- Job: fix a sheave hub to a keyed shaft by wedging between them, with the hub running within 0.1 mm of the shaft; removable and reusable.
- Datum: shaft axis and the plane of the hub's mouth.
- Hub: conical seat, 55.55 mm at the mouth, narrowing 1 in 16 on diameter over 32 mm. Nothing may pass its far face.
- Screws: three 1/4-20 at 120 degrees on a 68.3 mm circle, entering from either side, each pulling 9.6 kN.
- Shaft: 36.47 to 36.51 mm, with a 9.525 mm square key whose top is 22.39 mm from the axis.
- Travel: once the shaft is gripped, stretch lets the hub draw up to 0.8 mm further.
- Loads: 500 N m peak torque, 3.5 kN belt pull, vibration.
- Room: 90 mm across; 0.75 kg at most.
- Surroundings: up to a year in an unheated store without rust on the fits, then dry, under a guard; fitted without lubricant.
- Quantity: 4,000 a year, made by a foundry and machine shop with stock cutters.

The screws sit outside the hub's mouth, so the conical barrel needs a flange: 81 by 14 mm, with three tapped and three 7.14 mm plain holes in turn for the two screw directions.

The bore, 36.54 mm, slides on and must then close. One 1.8 mm slit through barrel and flange allows it. It lies opposite the keyway, because a slit through the keyway would pinch the key.

The hub must never reach the flange. With 0.05 mm of play it draws 0.8 mm, plus 0.8 mm of stretch. I put the 55.55 mm diameter 4.8 mm from the flange, which leaves 3.2 mm. The barrel is 29 mm long and ends inside the hub.

Ductile iron takes the repeated bending better than grey, and a sand casting wastes far less metal than bar. Cone and bore are finished in one chucking to run true. The keyway, 9.55 mm wide with 0.25 mm over the key, is broached; the slit is sawn last, since the ring may spring. A thin phosphate coat leaves the fits alone, but dry it would not keep rust off them for a year in the store. It therefore gets a rust-preventive oil, which must be cleaned off cone, bore and tapped holes with solvent before fitting, since an oiled cone would draw too far, and oiled threads would pull about a third harder than 9.6 kN at the same tightening torque; either can overload the hub.

CAD program (OpenSCAD, mm):

```openscad
// Bushing. Axis along Z, the flange's outer face on z = 0, the slit toward +X.

$fn = 96;
eps = 0.01;

INCH = 25.4;
FLANGE_D = 81;  // QD SD
FLANGE_T = 14;
EDGE = 0.3;  // chamfer on the turned edges and the plain holes
LENGTH = 43;
CONE_D = 55.55;  // QD SD, at the hub's mouth
TAPER = 1 / 16;  // on the diameter, 3/4 in per foot
HUB_GAP = 3.2;  // stays between flange and hub with the screws tight
DRAW = 1.6;  // the hub's travel from first touch to full screw torque
ROOT_D = CONE_D + TAPER * (HUB_GAP + DRAW);
TIP_D = ROOT_D - TAPER * (LENGTH - FLANGE_T);
ROOT_R = 1;  // fillet under the flange, clear of the hub at full draw
SHAFT_D = 23 / 16 * INCH;
KEY = 3 / 8 * INCH;
SLIP = 0.03;  // slides over a full-size stock shaft and key after phosphating
KEY_TOP_PLAY = 0.25;  // the bore closes on the shaft, never on the key's top
BORE_D = SHAFT_D + SLIP;
KEY_W = KEY + SLIP;
KEY_TO = sqrt(pow(SHAFT_D, 2) - pow(KEY, 2)) / 2 + KEY / 2 + KEY_TOP_PLAY;  // axis to roof
KEY_R = 0.4;
SLIT_W = 1.8;
BOLT_CIRCLE = 68.3;
SCREWS = 3;
THREAD_D = INCH / 4;
TAPPED_AT = 30;
PLAIN_D = 9 / 32 * INCH;  // reverse mounting: ASME B18.2.8 normal fit, so the screws stay free as the slit closes
PLAIN_AT = TAPPED_AT + 180 / SCREWS;

root = [ROOT_D / 2, FLANGE_T];
corners = [
    [BORE_D / 2, 0], [FLANGE_D / 2, 0], [FLANGE_D / 2, FLANGE_T], root,
    [TIP_D / 2, LENGTH], [BORE_D / 2, LENGTH]
];

// Point on the edge from a to b, one chamfer length from a
function along(a, b) = a + EDGE * (b - a) / norm(b - a);

module section() {
    n = len(corners);
    // Fillet at the root, chamfers at all other corners
    offset(r = -ROOT_R) offset(delta = ROOT_R)
        polygon([
            for (i = [0 : n - 1])
                each corners[i] == root
                    ? [root]
                    : [along(corners[i], corners[(i + n - 1) % n]),
                       along(corners[i], corners[(i + 1) % n])]
        ]);
}

module polar_locations(start) {
    for (i = [0 : SCREWS - 1])
        rotate([0, 0, start + i * 360 / SCREWS])
            translate([BOLT_CIRCLE / 2, 0, 0])
                children();
}

module hole(d) {
    translate([0, 0, -eps])
        cylinder(d = d, h = FLANGE_T + 2 * eps);
}

module hole_chamfer() {
    translate([0, 0, -eps])
        cylinder(r1 = PLAIN_D / 2 + EDGE + eps, r2 = PLAIN_D / 2, h = EDGE + eps);
}

difference() {
    // Turned body
    rotate_extrude($fn = 192) section();

    // Plain and tapped holes in turn
    polar_locations(PLAIN_AT) {
        hole(PLAIN_D);
        hole_chamfer();
        translate([0, 0, FLANGE_T]) mirror([0, 0, 1]) hole_chamfer();
    }
    polar_locations(TAPPED_AT) hole(THREAD_D);

    // Keyway and slit, both over the whole length
    translate([0, 0, -eps])
        linear_extrude(LENGTH + 2 * eps) {
            offset(r = KEY_R) offset(delta = -KEY_R)
                translate([-KEY_TO, -KEY_W / 2]) square([KEY_TO, KEY_W]);
            translate([0, -SLIT_W / 2]) square([FLANGE_D, SLIT_W]);
        }
}
```
